Between a motor's shaft and its magnets, this piece carries the torque and closes the magnetic circuit behind eight poles. The shaft's seat is 14.025 mm in diameter and 30 mm long, with a 16 mm collar at the front end as datum. Two rows of arc magnets, each 15 mm long and spanning 35°, are bonded round it from that collar; their inner faces lie on a 21.5 mm diameter. The rotor turns at 3,000 rpm and passes 0.95 N m at most, inside a closed motor. The yearly number is 1,500.

The piece must be magnetic iron. The motor's torque hardly loads it, but the press fit does: 0.025 mm on a solid 14 mm shaft gives 210,000 × 0.025 / (2 × 14) × (1 − 14² / 21.4²) = 107 MPa of pressure. That puts 268 MPa of hoop tension in the bore, and the two together count as about 335 MPa. The tightest pair, an H6 bore at 14.000 mm on a js5 seat at 14.029 mm, raises that by 0.029 / 0.025 to 388 MPa. I choose a free-cutting steel that turns quickly, and it must be cold-drawn bar, which yields at 375 MPa or more in this size. In the tightest pair a skin less than 0.2 mm deep may yield at the bore; the wall behind it stays elastic and keeps the grip.

A magnet's arc is 6.6 mm wide at its inner face. Half of its flux, from a 3.3 mm width, turns each way into the sleeve, whose wall is 3.7 mm. The sleeve therefore carries less field than the magnet gives and needs no help from the shaft.

The outside is 21.4 mm, which leaves 0.1 mm on the diameter for adhesive. The bore is reamed to 14 mm and pressed on with 0.025 mm of nominal interference; that grips far more than 0.95 N m, so there is no key to unbalance the rotor. Outside and bore are cut in one chucking to keep the magnets concentric. A 0.4 mm chamfer in the bore starts the press.

The model, in OpenSCAD:

```openscad
// Rotor sleeve.

$fn = 96;

LEAD_IN = 0.4;
SHEET_T = 0.5;
SHEETS = 60;
STACK_L = SHEETS * SHEET_T;
SLEEVE_D = 21.4;
SLEEVE_BORE = 14;
SLEEVE_EDGE = 0.3;

// Half of a tube's section, with a chamfer on each open corner.
module section(d, bore, length, edge, lead_in) {
    r = d / 2;
    bore_r = bore / 2;
    polygon([
        [r - edge, 0],
        [r, edge],
        [r, length - edge],
        [r - edge, length],
        [bore_r + lead_in, length],
        [bore_r, length - lead_in],
        [bore_r, lead_in],
        [bore_r + lead_in, 0]
    ]);
}

module sleeve() {
    rotate_extrude()
        section(SLEEVE_D, SLEEVE_BORE, STACK_L, SLEEVE_EDGE, LEAD_IN);
}

sleeve();
```
